This is the left side of the welded base shell of an indoor serving robot, 300 a year. Datum: the wall's outer face, its lower edge, and the wheel axle line, with y forward.

- The shell drops over a mudguard that spans y ±92 and comes within 9.5 mm of the outer face. M4 screws come up through the floor plate at y ±135, 15.5 mm in.
- The rear wall's return ends at y -258. The front is at y 270.
- A laser scanner needs an open gap from 105 to 155 mm up, from y 22 to the front.
- Below the gap, the front plate starts 40 mm in, and the gap's floor has corners of R26.8. Above it, the upper front runs across to this wall.
- The top must end at 252.4 mm. Deck and tray frame bolt down there with M5 at y -200, -10 and 155, 9.5 mm in, and bring about 340 N.

It gets wiped and knocked by chairs.

A channel of 1.21 mm DC01 steel suits this wall: it welds cleanly to its neighbours, takes powder coat and needs no tooling of its own.

The top flange is 26 mm wide and has 6.4 mm holes for M5 clinch nuts. The lower flange is only an 8 mm lip, which passes the mudguard with 1.5 mm to spare. It widens to 24 mm in two 26 mm tabs that hold the M4 nuts.

The scanner gap leaves an arm 97.4 mm deep above it. The front bolt stands 133 mm ahead of the gap's end, so a third of the load gives 113 N x 133 mm = 15 N m. On that depth of sheet this is about 8 MPa.

Below the gap, the front corner is rolled to R28 outside, to fit round the slot floor. It ends in a 12 mm flat that meets the front plate. A 1.5 mm notch parts the lip from the rolled corner, so that each can be formed alone.

The model, in OpenSCAD:

```openscad
// Left wall.

$fn = 192;
eps = 0.01;

THIN = 1.21;
WIDTH = 375;
LENGTH = 540;
SHELL_H = 254;
SLOT_BACK = 22;
SLOT_LOW = 105;
SLOT_HIGH = 155;
CHIN_R = 28;
RETURN = 12;
LIP = 8;
FOOT = 24;
LEDGE = 26;
TAB_W = 26;
DECK_GAP = 1.6;
RELIEF = [1.5, 2 * THIN + 0.6];
SKIRT_SCREW_X = 172;
SKIRT_SCREW_Y = [-135, 135];
WALL_H = SHELL_H - DECK_GAP;
TUBE_W = 19.05;
BOLT_Y = [-200, -10, 155];
CLINCH_4 = 5.4;  // hole diameters
CLINCH_5 = 6.4;

rear = RETURN - LENGTH / 2;
front = LENGTH / 2;
lip_end = front - CHIN_R - RETURN;

// A rectangle by its edges.
module between(x0, x1, y0, y1) {
    translate([x0, y0]) square([x1 - x0, y1 - y0]);
}

// A closed section of bent sheet inside a rectangle; r is the outer bend radius.
// The children are the part of it to keep.
module folded(x0, x1, y0, y1, r) {
    intersection() {
        difference() {
            offset(r = r) offset(delta = -r) between(x0, x1, y0, y1);
            offset(r = r - THIN) offset(delta = -r) between(x0, x1, y0, y1);
        }
        union() children();
    }
}

// An XZ profile, extruded from y0 to y1.
module along_y(y0, y1) {
    translate([0, y1, 0]) rotate([90, 0, 0]) linear_extrude(y1 - y0) children();
}

module channel() {
    translate([rear, 0, 0]) rotate([90, 0, 90]) linear_extrude(front - rear)
        folded(0, WALL_H, 0, 4 * LEDGE, 2 * THIN) {
            between(0, WALL_H, 0, FOOT);
            between(WALL_H / 2, WALL_H, 0, LEDGE);
        }
}

// lidar slot, and room for the corner under it
module slot() {
    r = 2 * THIN;
    translate([0, 0, -eps]) linear_extrude(FOOT + 2 * eps) {
        between(SLOT_BACK, front + eps, SLOT_LOW, SLOT_HIGH);
        between(lip_end + RELIEF[0] + eps, front + eps, -eps, SLOT_HIGH);
        between(lip_end, front + eps, -eps, RELIEF[1]);
        // rounded end of the slot's upper edge
        difference() {
            between(front - r, front + eps, SLOT_HIGH - eps, SLOT_HIGH + r);
            translate([front - r, SLOT_HIGH + r]) circle(r);
        }
    }
}

module corner() {
    along_y(0, SLOT_LOW)
        folded(front - 4 * CHIN_R, front, 0, 4 * CHIN_R, CHIN_R)
            between(lip_end + RELIEF[0], front, 0, CHIN_R + RETURN);
}

// the foot is a lip, with a tab at each screw
module foot_cuts() {
    along_y(-eps, THIN + eps) {
        difference() {
            between(rear - eps, lip_end + eps, LIP, FOOT + eps);
            for (y = SKIRT_SCREW_Y)
                between(y - TAB_W / 2, y + TAB_W / 2, LIP - eps, FOOT + 2 * eps);
        }
        for (y = SKIRT_SCREW_Y)
            translate([y, WIDTH / 2 - SKIRT_SCREW_X]) circle(d = CLINCH_4);
    }
}

module bolt_holes() {
    along_y(WALL_H - THIN - eps, WALL_H + eps)
        for (y = BOLT_Y)
            translate([y, TUBE_W / 2]) circle(d = CLINCH_5);
}

// x forward, y up from the skirt, flanges toward +z.
module left_wall() {
    difference() {
        channel();
        slot();
        foot_cuts();
        bolt_holes();
    }
    corner();
}

left_wall();
```
